A power lead enters a servo motor under a plastic cover. Seal cover, lead and wire entry to IP65, at up to 96 °C. 20,000 motors a year.

Origin: on the motor's flat face, midway between the cover's screws; x along the lead to its exit, z away from the motor.

- Cover: 18 mm wide from x = -4.8 to 14.5, plus a tail 9.6 mm wide back to x = -15.3; walls 1.3 mm. Round feet of 2.2 mm radius at y = ±7, open to the sides, stand on the metal and leave 0.8 mm under the walls.
- Lead: 6.5 mm, axis at z = 5.6. The cover's front wall arches over it at 4 mm radius, with sides that lean out 4° down to the metal; a rib stands inside, from x = 10.2 to 11.3.
- Wire entry: a notch 6.5 mm wide with a round end centred at x = -0.1, running forward to a body seam at x = 5. The wall is 2.3 mm thick near the seam and 3.2 mm from x = 1.7 back. Three 1.3 mm and two 1 mm cores pass.
- An earth lug under the tail must touch bare metal.

Water can get in under the cover and round the lead, and inside that seal the cores pass a metal edge. One nitrile moulding deals with all three, so no separate seal can be left out at assembly; it is bedded in liquid gasket where it crosses the body seam. Nitrile is inexpensive, though 96 °C is near its limit.

The gasket is moulded 1 mm thick and pressed to 0.8 mm, a squeeze of 20% that the cover's feet set. It is a full sheet under the main part of the cover, so it also spans the notch and the seam. Under the tail only a 1.3 mm rim remains, which leaves bare metal for the earth lug. Openings let the feet through.

Round the lead stands a bush of 4.1 mm radius, 0.1 mm more than the cover's arch, with a 6.2 mm bore that stretches over the 6.5 mm jacket. A collar 1.5 mm thick sits between the rib and the front wall, so the bush can't be drawn out.

A grommet fills the notch's round end. Its 0.8 mm sleeve is 2.2 mm deep, just short of the wall where that is thinnest, and keeps the cores off the metal's outer edge.

The part in build123d (millimetres):

```python
"""Power outlet seal."""

import math
from build123d import *

SQUARE = 40
AXIS_HEIGHT = 31
SHUT_OFF = 4  # the lean of the bush's sides, which follow the arch in the cover
POWER_OUTLET_AT = 5
POWER_NOTCH_AT = 5.1
POWER_NOTCH_W = 6.5
OUTLET_REAR = -4.8
OUTLET_HALF = 9
OUTLET_WALL = 1.3
OUTLET_SCREW_Y = 7
OUTLET_RECESS_R = 2.2
OUTLET_TAIL = -15.3
OUTLET_TAIL_HALF = 4.8
GASKET_FREE_T = 1
BUSH_R, BUSH_BORE, BUSH_INSIDE, BUSH_OUTSIDE, BUSH_COLLAR_T = 4.1, 6.2, 3.1, 1.5, 1.5
JACKET_INSIDE = 7
CRIMP_RING_D = 7.6
POWER_OUTLET = dict(height=AXIS_HEIGHT - SQUARE / 2, front=14.5, nose=0, tail=True)
SLEEVE_T = 0.8
POWER_SLEEVE_L = 2.2


def polar(radius, angle):
    return radius * math.cos(math.radians(angle)), radius * math.sin(math.radians(angle))


def slope(length, degrees):
    return length * math.tan(math.radians(degrees))


def outlet_plan(size, inset=0):
    """The outlet seen from below; its nose is the bevel of the front corners."""
    rear, front, half, bevel = OUTLET_REAR + inset, size["front"] - inset, OUTLET_HALF - inset, max(size["nose"] - 0.6 * inset, 0)
    side = [(front - bevel, half), (front, half - bevel)] if bevel else [(front, half)]
    with BuildSketch() as plan:
        Polygon((rear, -half), *[(x, -y) for x, y in side], *reversed(side), (rear, half), align=None)
        fillet(plan.vertices(), 1.8 - inset)
    return plan.sketch


def outlet_tail(inset=0):
    """The low tail that covers the earth screw."""
    with BuildSketch() as plan:
        with Locations(((OUTLET_TAIL + OUTLET_TAIL_HALF) / 2, 0)):
            SlotOverall(OUTLET_TAIL_HALF - OUTLET_TAIL - 2 * inset, 2 * (OUTLET_TAIL_HALF - inset))
    return plan.sketch


def screw_recesses(radius):
    with BuildSketch() as recesses:
        with Locations((0, -OUTLET_SCREW_Y - radius), (0, OUTLET_SCREW_Y + radius)):
            SlotCenterToCenter(2 * radius, 2 * radius, rotation=90)
    return recesses.sketch


def lead_height(size):
    return size["height"] - OUTLET_WALL - BUSH_R


def bush_start(size):
    return size["front"] - BUSH_INSIDE


def jacket_end(size):
    return size["front"] - JACKET_INSIDE


def arch(size, radius, start):
    """An arch round the lead that widens down to the motor's face, from start to the end of the bush."""
    half, rise = polar(radius, SHUT_OFF)
    spring = lead_height(size) + rise
    foot = half + slope(spring, SHUT_OFF)
    with BuildPart() as shape:
        with BuildSketch(Plane.YZ.offset(start)):
            with BuildLine():
                Polyline((-half, spring), (-foot, 0), (foot, 0), (half, spring))
                ThreePointArc((half, spring), (0, lead_height(size) + radius), (-half, spring))
            make_face()
        extrude(amount=size["front"] + BUSH_OUTSIDE - start)
    return shape.part


size = POWER_OUTLET
grommet = Pos(POWER_OUTLET_AT - POWER_NOTCH_AT, 0) * Circle(POWER_NOTCH_W / 2)
sleeve_l = POWER_SLEEVE_L

with BuildPart() as seal:
    extrude(outlet_plan(size), amount=GASKET_FREE_T)
    if size["tail"]:
        extrude(outlet_tail(), amount=GASKET_FREE_T)
        with BuildSketch():
            add(outlet_tail(OUTLET_WALL))  # the earth lug lies on bare metal
            with Locations((grommet.bounding_box().min.X - 0.2, 0)):
                Rectangle(SQUARE, SQUARE, align=(Align.MIN, Align.CENTER), mode=Mode.SUBTRACT)
        extrude(amount=GASKET_FREE_T, mode=Mode.SUBTRACT)
    extrude(screw_recesses(OUTLET_RECESS_R + 0.1), amount=GASKET_FREE_T, mode=Mode.SUBTRACT)
    extrude(grommet, amount=-sleeve_l)
    extrude(offset(grommet, -SLEEVE_T, mode=Mode.PRIVATE), amount=size["height"], both=True, mode=Mode.SUBTRACT)
    with BuildSketch(Plane.YZ.offset(jacket_end(size))):
        with Locations((0, lead_height(size))):
            Circle(CRIMP_RING_D / 2)  # room for a crimp ring on the lead; it stays 0.8 above the sheet, so it cuts nothing here
    extrude(amount=JACKET_INSIDE - BUSH_INSIDE, mode=Mode.SUBTRACT)
    add(arch(size, BUSH_R, bush_start(size)))
    with Locations((bush_start(size), 0, 0)):
        Box(BUSH_COLLAR_T, 2 * BUSH_R + 1.4, lead_height(size) + BUSH_R / 2, align=(Align.MIN, Align.CENTER, Align.MIN))  # keeps the bush between rib and wall
    with BuildSketch(Plane.YZ.offset(bush_start(size))):
        with Locations((0, lead_height(size))):
            Circle(BUSH_BORE / 2)
    extrude(amount=BUSH_INSIDE + BUSH_OUTSIDE, mode=Mode.SUBTRACT)

result = seal.part
```
